At the bottom of a table leg, something must close the square tube and hold the M12 stud of a levelling foot on its axis. The tube is 63.5 mm outside with a bore of 59.3 mm, a seam bead along one inner wall and some spread in size. Taking the tube's end as datum, a cross sleeve leaves 44 mm of room inside. The foot pushes up with as much as 9.7 kN, at no more than half of yield, and a lock nut 18 mm across flats is drawn against the underside at 40 N·m. Production takes 1,200 a year.

The thread sets the thickness. In 12 mm of S235, one diameter of M12 thread shears at about 46 kN (π × 12 × 12 × 0.75 × 0.58 × 235), nearly five times the load.

The outline is laser cut, then the centre is drilled and tapped, as a cut edge is no base for a thread. A body 58 mm square leaves 0.65 mm a side in the bore, which gives the seam bead room. That much play would let the stud sit off centre, so two pips on each side stand 0.5 mm proud and close the gap to 0.15 mm. In a tight tube, the thin walls can spring over them.

The corners have a radius of 3 mm and clear the tube's inner corners. The flat underside seats the lock nut. The plate goes 5 mm into the tube and stands 7 mm out of it, and a fillet weld all round, with legs of 2.5 mm, joins it to the tube's end. Even with the 0.65 mm gap taken off the leg, the weld shears at about 41 kN (4 × 58 × 0.7 × 1.85 × 0.58 × 235), over four times the load.

The model, in build123d:

```python
"""Foot plate. Its underside is at z = 0, and the tube's end comes at z = 7."""

from build123d import *

TUBE_R = 3
FOOT_PLATE, FOOT_T = 58, 12  # the plate enters the leg's bore past its seam, and is tapped M12 for one diameter
PIP_R, PIP_H, PIP_SPAN = 3, 0.5, 24  # two pips a side centre it there; the walls of a tight tube spring over them
M12 = 12

with BuildPart() as plate:
    with BuildSketch():
        RectangleRounded(FOOT_PLATE, FOOT_PLATE, TUBE_R)
        with PolarLocations(FOOT_PLATE / 2 + PIP_H - PIP_R, 4), GridLocations(0, PIP_SPAN, 1, 2):
            Circle(PIP_R)
    extrude(amount=FOOT_T)
    Hole(M12 / 2)

result = plate.part
```
